Between a motor's copper and its grounded steel stack, something has to insulate each slot against a 400 V inverter supply. The slot is 160 mm long and runs from 32.3 to 43.5 mm radius, widening from 5.7 to 9.7 mm between straight walls, with 2 mm radii at the bottom. Coils are wound into it by hand through a 2.6 mm mouth at the inner end, and a closing strip is pushed in afterwards. This phase's coils begin to turn sideways 4.5 mm beyond each end of the stack. The winding reaches about 130 °C at full load. Six slots a motor belong to this phase, so 12,000 pieces are needed a year.

The insulation has to survive wires dragged over it and cover the stack's sharp ends. I use polyester film 0.35 mm thick, heat-formed into a channel and cut to length. It follows the slot with 0.03 mm of play, so it takes little room from the copper.

The legs run right up under the tooth tips, where the closing strip can lap them, so that no bare steel is left beside the top wires.

The length is 168 mm. That leaves 4 mm standing out at each end as creepage distance, and stops 0.5 mm before the coil turns, so the bend doesn't crush the film.

Polyester film is near its long-term limit at 130 °C. An ageing test has to confirm its life.

CAD program (FreeCAD, mm):

```python
"""Slot liner U."""

import FreeCAD as App
import Part
from FreeCAD import Vector
from math import cos, radians, tan

STACK_L = 160
SLOTS = 18
TOOTH_W = 5.6
SLOT_TOP = 32.3
SLOT_BOTTOM = 43.5
SLOT_R = 2
LINER_T, CUFF_GAP, SLOT_PLAY = 0.35, 0.5, 0.03
SEPARATOR_T = 0.25
TIER_T = 5.5
TIER_GAP = SEPARATOR_T + 2 * SLOT_PLAY
TIER_START = 4.5
PHASES = {"U": (0, 190), "V": (1, 110), "W": (2, 150)}  # tier of the end turns, angle of the first coil


def slope(degrees):
    return tan(radians(degrees))


def slot_half_width(x, inset=0):
    return x * slope(180 / SLOTS) - (TOOTH_W / 2 + inset) / cos(radians(180 / SLOTS))


def slot_corners(top, inset=0):
    """A slot on the x axis between parallel teeth, from x = top to its bottom."""
    bottom = SLOT_BOTTOM - inset
    near, far = slot_half_width(top, inset), slot_half_width(bottom, inset)
    return [(top, -near), (bottom, -far), (bottom, far), (top, near)]


def slot_prism(length, top, inset=0):
    points = [Vector(x, y, 0) for x, y in slot_corners(top, inset)]
    slot = Part.Face(Part.makePolygon(points + points[:1])).extrude(Vector(0, 0, length))
    bottom_edges = [
        e for e in slot.Edges
        if abs(e.CenterOfMass.x - (SLOT_BOTTOM - inset)) < 1e-4
        and abs(e.CenterOfMass.z - length / 2) < 1e-4
    ]
    return slot.makeFillet(SLOT_R - inset, bottom_edges)


def tier_z(tier):
    """How far the near side of a tier of end turns stands from the stack."""
    return TIER_START + tier * (TIER_T + TIER_GAP)


def cuff(phase):
    """How far a liner stands out of the stack: it stops just short of where its own coil turns sideways."""
    return tier_z(PHASES[phase][0]) - CUFF_GAP


def make_slot_liner(phase):
    """Its legs run up under the tooth tips."""
    length = STACK_L + 2 * cuff(phase)
    outside = slot_prism(length, SLOT_TOP + SLOT_PLAY, SLOT_PLAY)
    inside = slot_prism(length, SLOT_TOP, SLOT_PLAY + LINER_T)
    return outside.cut(inside)


result = make_slot_liner("U")
Part.show(result)
```
